- Job: grip a flat lead where it leaves a small plastic case, and fill the opening against dust.
- Datum: the lead's axis, in the outer face of the end wall.
- Lead: three round cores side by side, 3.6 x 1.2 overall, threaded through before soldering.
- Wall: 1.1 thick, with an opening 5.2 wide and 2.4 high centred on the axis. A seam 0.2 below the axis lets the part be laid in and then clamped.
- Inside the wall: 7.2 wide, a floor 1.2 below the axis, 2.4 of length.
- Outside: may stand out 2.
- A 20 N tug on the lead must not reach the solder.
- 50,000 a year.

The case closes round this piece, so the clamping force is free if the piece is soft and slightly too big. I mould it in TPE, with a slide along the lead to form the 3.6 x 1.2 mm passage.

The neck is 2.7 mm high for a 2.4 mm opening. Closing the case squeezes it by 0.3 mm. Three ribs above the lead and three below stand 0.25 mm into the passage, and two pairs of them lie in the squeezed neck, where they bite into the insulation.

Behind the wall a lug, 7 x 3.6 mm, takes the pull. It overlaps the opening by about 12.5 mm², so 20 N presses it with 1.6 MPa. The ribs' grip on the cores is still to be tested.

Outside, a tapered snout 1.4 mm long covers the edge of the opening.

The model, in CadQuery:

```python
"""Strain relief. Origin: on the lead's axis, in the case's end face."""

import cadquery as cq

WALL = 1.1
EDGE_R = 0.2
END_PLAY = 0.05
CORE_D = 1.2
SNOUT_W, SNOUT_H, SNOUT_L, SNOUT_R, SNOUT_LEAN = 7, 3.8, 1.4, 1, 14
NOTCH_W, NOTCH_H, NECK_SQUEEZE, LUG_L, LUG_H = 5.2, 2.4, 0.3, 1.2, 3.6
PINCH, PINCH_RIB_D, PINCH_RIB_X = 0.25, 0.6, (0.25, 0.9, 1.75)  # ribs above and below the lead

relief = (
    cq.Workplane("YZ")
    .placeSketch(cq.Sketch().rect(SNOUT_W, SNOUT_H).vertices().fillet(SNOUT_R))
    .extrude(-SNOUT_L, taper=SNOUT_LEAN)
    .faces("<X")
    .edges()
    .fillet(EDGE_R)
)

# neck, which the case squeezes onto the lead as it closes
neck = cq.Workplane("YZ").rect(NOTCH_W, NOTCH_H + NECK_SQUEEZE).extrude(WALL + END_PLAY)

# lug behind the wall
lug = (
    cq.Workplane("YZ", origin=(WALL + END_PLAY, 0, (LUG_H - NOTCH_H) / 2))
    .placeSketch(cq.Sketch().rect(SNOUT_W, LUG_H).vertices().fillet(2 * EDGE_R))
    .extrude(LUG_L)
)

lead = cq.Workplane("YZ").slot2D(3 * CORE_D, CORE_D).extrude(SNOUT_W, both=True)

# ribs that bite into the lead's insulation
ribs = (
    cq.Workplane("XZ")
    .pushPoints([(x, j * ((CORE_D + PINCH_RIB_D) / 2 - PINCH)) for x in PINCH_RIB_X for j in (-1, 1)])
    .circle(PINCH_RIB_D / 2)
    .extrude(1.6 * CORE_D, both=True)
)

result = relief.union(neck).union(lug).cut(lead).union(ribs)
```
